To set the tilt of an action camera, a pilot loosens and tightens one M5 bolt by hand tools at the flying field, with either an 8 mm spanner or a 3 mm hex key. The bolt passes through 5.3 mm holes in a row of plastic prongs and camera fingers. From the face under its head to the near face of a captive lock nut is 14.5 mm, and the nut with its locking collar is 6.2 mm high. Tightened to 0.5 N m over the nut's drag, it pulls about 500 N, and its head bears directly on nylon. It lives outdoors, in wet grass and mud, and is undone often. Nothing limits its length beyond the nut or the height of its head. One goes into each of 4,000 kits a year.

Two tools mean two drives on one head: a hexagon 8 mm across flats with a 3.05 mm hexagon socket in its end. I turn it from 8 mm hexagon bar, so the flats come with the stock, and broach the socket. Stainless steel 303 cuts freely and resists rust in wet grass.

The shank is 22 mm long. Prongs, nut and collar take 14.5 + 6.2 = 20.7 mm, so the tip stands 1.3 mm out and the collar is fully engaged.

The socket is 3 mm deep, over a 3 mm pilot hole drilled 1 mm deeper to take the broach's chips. In a head 6.5 mm high that leaves 2.5 mm solid. The head presses on the nylon with 500 N over 33 mm², or 15 MPa, so no washer is needed. The head's outer corners and the tip are chamfered.

The part in CadQuery (millimetres):

```python
"""Hinge bolt."""

import math
import cadquery as cq

M5 = 5
BOLT_AF = 8
BOLT_HEAD = 6.5
BOLT_L = 22
BOLT_CHAMFER = 0.7
BOLT_TIP = 0.5
BOLT_SOCKET, BOLT_SOCKET_DEEP, BOLT_PILOT, BOLT_PILOT_DEEP = 3.05, 3, 3, 4  # for an ISO 2936 key of 3

corner = BOLT_AF / math.sqrt(3)
head_chamfer = (
    cq.Workplane("XZ")
    .polyline([
        (corner - BOLT_CHAMFER, BOLT_HEAD),
        (corner + 1, BOLT_HEAD - BOLT_CHAMFER - 1),
        (corner + 1, BOLT_HEAD),
    ])
    .close()
    .revolve(360, (0, 0), (0, 1))
)

bolt = (
    cq.Workplane("XY")
    .polygon(6, 2 * corner)
    .extrude(BOLT_HEAD)
    .cut(head_chamfer)
    .faces("<Z").workplane()
    .circle(M5 / 2)
    .extrude(BOLT_L)
    .faces("<Z").edges()
    .chamfer(BOLT_TIP)
    .faces(">Z").workplane()
    .polygon(6, 2 * BOLT_SOCKET / math.sqrt(3))
    .cutBlind(-BOLT_SOCKET_DEEP)
    .faces(">Z").workplane()
    .hole(BOLT_PILOT, BOLT_PILOT_DEEP)
)

result = bolt
```
